Camera, satellite compass and aerial mast of an uncrewed boat share one lengthwise support above the deck.

Datum: boat's centre line, y aft, z = 0 at the support's underside.
- It rests on two arches at y = -193 and 570. The camera's mounting hangs at y = -605.
- At these three places brackets grip both sides, 80 mm apart, with M5 cross bolts at z = 12.5, 36 mm either side of the middle. Their spacer sleeves are 8 mm in diameter.
- Compass: 2.1 kg, on top at y = 125, four M8 threads on 48 x 200 mm, bolted from below through 12 mm sleeves.
- Mast: at y = 782, on a 20 mm stud with an M12 end below. A bored aluminium block, 75 mm across, 50 mm along the boat and 25.8 mm high, is glued inside the support round the stud; the stud's nut draws its collar down on it. A hand may push it sideways with 100 N, 1,000 mm above the support's middle.
- Rain and spray must not collect. 30 a year.

A sideways push on the mast twists this part by 100 N x 1 m = 100 N m. A closed section suits that. Rectangular aluminium tube, 80 x 30 x 2 mm, sees 100,000 / (2 x 78 x 28 x 2) = 11 MPa in shear. An open channel of the same sheet would twist far more.

The tube is sawn to 1,526 mm, from y = -708 to 818, so that it runs past the camera's brackets and the mast. All else is drilled in a jig, and the tube is powder coated.

Bolts must not crush the thin walls, so the holes let sleeves in. The compass holes are 9 mm above and 12.5 mm below. The cross holes are 8.5 mm to port and 5.5 mm to starboard, where the sleeve stops against the wall.

The mast's holes are 20.5 mm above and 13 mm below. No sleeve fits there: the block, slid in from the aft end, keeps the nut from crushing the walls. Two 6 mm holes in the floor, near the ends, drain the tube.

CAD program (CadQuery, mm):

```python
"""Beam."""

import cadquery as cq

SIDES = (1, -1)  # port, starboard
CLEAR = {3: 3.4, 4: 4.5, 5: 5.5, 6: 6.6, 8: 9}  # clearance holes, ISO 273 medium
ARCH_Y = (-193, 570)
BEAM_W, BEAM_H, BEAM_T, BEAM_Y = 80, 30, 2, (-708, 818)
ANGLE_HOLE = 12.5
BEAM_BOLT_PITCH = 72
CAMERA_PLATE_Y = -605
COMPASS_Y = 125
COMPASS_BOLTS = (48, 200)
BEAM_CLEAT_Y = (CAMERA_PLATE_Y, *ARCH_Y)
BEAM_DRAINS = (-685, 735)
MAST_Y = 782
STUD_D = 20

SLEEVE_D, BEAM_SLEEVE_D = 12, 8
BEAM_CROSS_HOLES = [(y + end * BEAM_BOLT_PITCH / 2, ANGLE_HOLE) for y in BEAM_CLEAT_Y for end in SIDES]
BEAM_HOLES = [  # x, y, diameter, in the top (1) or the bottom (-1) wall
    *((i * COMPASS_BOLTS[0] / 2, COMPASS_Y + j * COMPASS_BOLTS[1] / 2, d, wall) for i in SIDES for j in SIDES for d, wall in ((CLEAR[8], 1), (SLEEVE_D + 0.5, -1))),
    (0, MAST_Y, STUD_D + 0.5, 1), (0, MAST_Y, 13, -1), *((0, y, 6, -1) for y in BEAM_DRAINS)]

beam = (
    cq.Workplane("XZ", origin=(0, BEAM_Y[1], BEAM_H / 2))
    .rect(BEAM_W, BEAM_H)
    .rect(BEAM_W - 2 * BEAM_T, BEAM_H - 2 * BEAM_T)
    .extrude(BEAM_Y[1] - BEAM_Y[0])
)
for x, y, d, wall in BEAM_HOLES:
    beam = beam.cut(
        cq.Workplane("XY", origin=(x, y, BEAM_H * (1 + wall) / 2))
        .circle(d / 2)
        .extrude(BEAM_T + 1, both=True)
    )
for side, d in zip(SIDES, (BEAM_SLEEVE_D + 0.5, CLEAR[5])):  # the bolts' sleeves go in from port
    beam = beam.cut(
        cq.Workplane("YZ", origin=(side * BEAM_W / 2, 0, 0))
        .pushPoints(BEAM_CROSS_HOLES)
        .circle(d / 2)
        .extrude(BEAM_T + 1, both=True)
    )

result = beam
```
